- Presses on a friction facing that is bonded to a brake's toothed ring, and slips on it before the gear is harmed.
- Turns with a steel hub, 19 mm in diameter, with two flats 17.4 mm apart; must slide along it as the facings wear 1 mm in all.
- Facing: 27 mm outside, 19.2 mm inside.
- On the other side a wave spring, 24.4 mm outside and 19.6 mm inside, pushes with up to 100 N on a few crests.
- Carries half the slip torque, 0.45 N m.
- Runs dry at up to 3,670 rpm, close to electronics; rust would change the friction.
- 6,000 a year.

The spring touches only on its crests, so a stiff flat ring has to spread its push over the facing. The ring covers the whole facing: 27 mm outside, in sheet 1.21 mm thick.

The bore follows the hub with 0.1 mm of play all round, 19.2 mm in diameter and 17.6 mm across the flats. That is free enough to slide as the facings wear. The flats carry the torque at their ends, 3.8 mm from the middle: 0.45 / 0.0076 = 59 N on each, which is little for steel of this thickness.

Stainless 304 needs no coating that could rub off into the friction faces. The shape is a plain flat outline, so it is laser-cut without a press tool and tumbled to take off the burr, which would otherwise score the facing.

The model, in build123d:

```python
"""Preload ring."""

from build123d import *

HUB_R = 9.5
HUB_FLAT = 8.7
CLUTCH_R = 13.5
PRELOAD_THICK = 1.21
CLUTCH_PLAY = 0.1


def preload_ring_sketch():
    with BuildSketch() as bore:
        Circle(HUB_R + CLUTCH_PLAY)
        Rectangle(2 * (HUB_FLAT + CLUTCH_PLAY), 2 * CLUTCH_R, mode=Mode.INTERSECT)
    with BuildSketch() as sketch:
        Circle(CLUTCH_R)
        add(bore.sketch, mode=Mode.SUBTRACT)
    return sketch.sketch


with BuildPart() as part:
    extrude(preload_ring_sketch(), PRELOAD_THICK)

result = part.part
```
